Each hinge of a tilting drone is locked by a sliding pin; two are needed a year. Measure outward from the hinge tower's outer face. The pin slides in a 10 mm plastic bush from -14 to +1 mm and locks a plate with a 10.1 mm hole that lies between +10 and +14. Fully out, it also presses a rubber disc, 7 mm in diameter and 5 thick, by 0.75 mm against a tube whose surface is at +19.5. It then draws back by 13 mm to free the plate. A ball link, 6 mm wide with a 3 mm bore, drives it from a point at -25.2 mm; the ball's lower face lies level with the pin's axis. While drilling, the pin stands 3.4 mm short of fully out, and the plate may load one pin with up to 490 N sideways. Concrete dust is about.

While drilling, the pin's full diameter reaches 2.3 mm into the plate, so the side load acts about 10 mm beyond the bush: 490 N × 10 mm = 4.9 N m, which on a 10 mm round gives 50 MPa. Stainless 303 takes that, resists rust without a coating that would wear off, and machines well.

- The pin is turned at both ends and ground to 9.97 mm, since it runs in a plastic bush and must find a hole with little play.
- It is 48 mm long. A cone at the nose, 1.5 mm long, leads it into the plate.
- A seat 7.1 mm across and 2 mm deep holds the bonded rubber disc, which stands out by 3 mm.
- At the rear, half the section is milled away over 14 mm. The flat lies on the axis, which keeps the ball link's pull within 3 mm of it, and an M3 thread takes its screw. The flat ends 2.75 mm short of the bush with the pin fully out, so its edge never enters the bush.

The part in build123d (millimetres):

```python
"""Lock pin. Along z, with the flat for its ball link facing +x.

z = 0 is its rear end, which lies at -30.75 from the tower's outer face with the pin fully out.
PIN_END_Y and BALL_Y are measured from the drone's middle, which lies at -414 from that face.
"""

import math
from build123d import *

PIN_D, PIN_L, PIN_FLAT, PIN_LEAD, PIN_END_Y = 9.97, 48, 14, 0.75, 431.25
TIP_D = 7
TIP_SEAT = 2
CRANK_R = 12
CRANK_ANGLE = 25
PUSHROD_L = 330
END_COLLAR = 3
ROD_END_L = 21
LINK_L = PUSHROD_L + 2 * (END_COLLAR + ROD_END_L)
CRANK_PIN = (CRANK_R * math.sin(math.radians(CRANK_ANGLE)), CRANK_R * math.cos(math.radians(CRANK_ANGLE)))
BALL_Y = CRANK_PIN[1] + math.sqrt(LINK_L**2 - CRANK_PIN[0] ** 2)
UP = (Align.CENTER, Align.CENTER, Align.MIN)
X, Y, Z = Vector(1, 0, 0), Vector(0, 1, 0), Vector(0, 0, 1)


def frame(origin=(0, 0, 0), z=Z, x=None):
    """A place: its origin, and where its z and x axes point."""
    return Location(Plane(origin, z_dir=z, x_dir=x or (Y if abs(Vector(z).X) > 0.9 else X)))


def rod(d, start, end, mode=Mode.ADD):
    """A round boss from one point to another."""
    way = Vector(end) - Vector(start)
    with Locations(Plane(start, z_dir=way)):
        Cylinder(d / 2, way.length, align=UP, mode=mode)


def bore(d, start, end):
    rod(d, start, end, Mode.SUBTRACT)


def block(low, high, r=0, along=Z, mode=Mode.ADD):
    """A block between two corners; its edges along one axis are rounded."""
    size = Vector([abs(v) for v in Vector(high) - Vector(low)])
    plane = Plane(frame((Vector(low) + Vector(high)) / 2 - along * size.dot(along) / 2, along))
    w, h = abs(size.dot(plane.x_dir)), abs(size.dot(plane.y_dir))
    with BuildSketch(plane) as outline:
        RectangleRounded(w, h, r) if r else Rectangle(w, h)
    extrude(outline.sketch, amount=size.dot(along), mode=mode)


def pocket(low, high, r=0, along=Z):
    block(low, high, r, along, Mode.SUBTRACT)


def half_section(points):
    """The sketch of a round piece: (radius, height) corners."""
    with BuildSketch(Plane.XZ) as section:
        Polygon(*points, align=None)
    return section.sketch


PIN_BALL = BALL_Y - (PIN_END_Y - PIN_L)

r = PIN_D / 2
with BuildPart() as pin:
    revolve(half_section([(0, 0), (r, 0), (r, PIN_L - 2 * PIN_LEAD), (r - PIN_LEAD, PIN_L), (0, PIN_L)]), Axis.Z)
    bore(TIP_D + 0.1, Z * PIN_L, Z * (PIN_L - TIP_SEAT))
    pocket((0, -r, 0), (r, r, PIN_FLAT))
    bore(3, (-r, 0, PIN_BALL), (0, 0, PIN_BALL))

result = pin.part
```
